A 30 mm pin carries a grapple's hydraulic cylinder between two 10 mm plates whose inner faces are 98 mm apart. The cylinder's eye is only 52 mm long and sits midway, so 23 mm stay open at each side. Fill that gap so that the pin is held close to the eye.

Take the plate's inner face and the pin's axis as the datum. The eye's end is 23 mm away and swings against your part by some 50 degrees. The plate is rounded to 26 mm about the pin. The cylinder's end plate comes as near as 30.5 mm to the pin's axis, at any angle of the swing.

The eye pushes with up to 124 kN, half to each side. Grit gets in. 1,200 a year.

Without support the pin would bend over the full 98 mm: 124 kN over a 52 mm eye gives 840 MPa. A turned ring on each plate brings the support up to the eye.

It is 22 mm long, which leaves 1 mm for the eye to swing freely. The outside is 44 mm. That keeps 4 mm of the plate's rounded end free for a weld all round, and passes the cylinder's end plate by 8.5 mm.

If the ring alone took its 62 kN, it would bear 62 kN / (30 x 22) = 94 MPa, which S355 carries easily, and this steel welds well to the plate. The free end has a 1 mm chamfer. The 30 mm bore is finished together with the plate's hole after welding, because two separate holes would never line up for a close pin.

The part in CadQuery (millimetres):

```python
"""Ear boss."""

import cadquery as cq

PIN_D = 30
SIDE_PLAY = 1
EAR_Y, MID_EAR_Y = 80, 18  # inner faces of the two plates, to opposite sides of the grapple's middle
EAR_BOSS_D = 44
EYE_L = 52
EAR_BOSS_L = (MID_EAR_Y + EAR_Y - EYE_L) / 2 - SIDE_PLAY

result = (
    cq.Workplane("XY")
    .circle(EAR_BOSS_D / 2)
    .circle(PIN_D / 2)
    .extrude(EAR_BOSS_L)
    .faces(">Z")
    .edges()
    .chamfer(1)
)
```
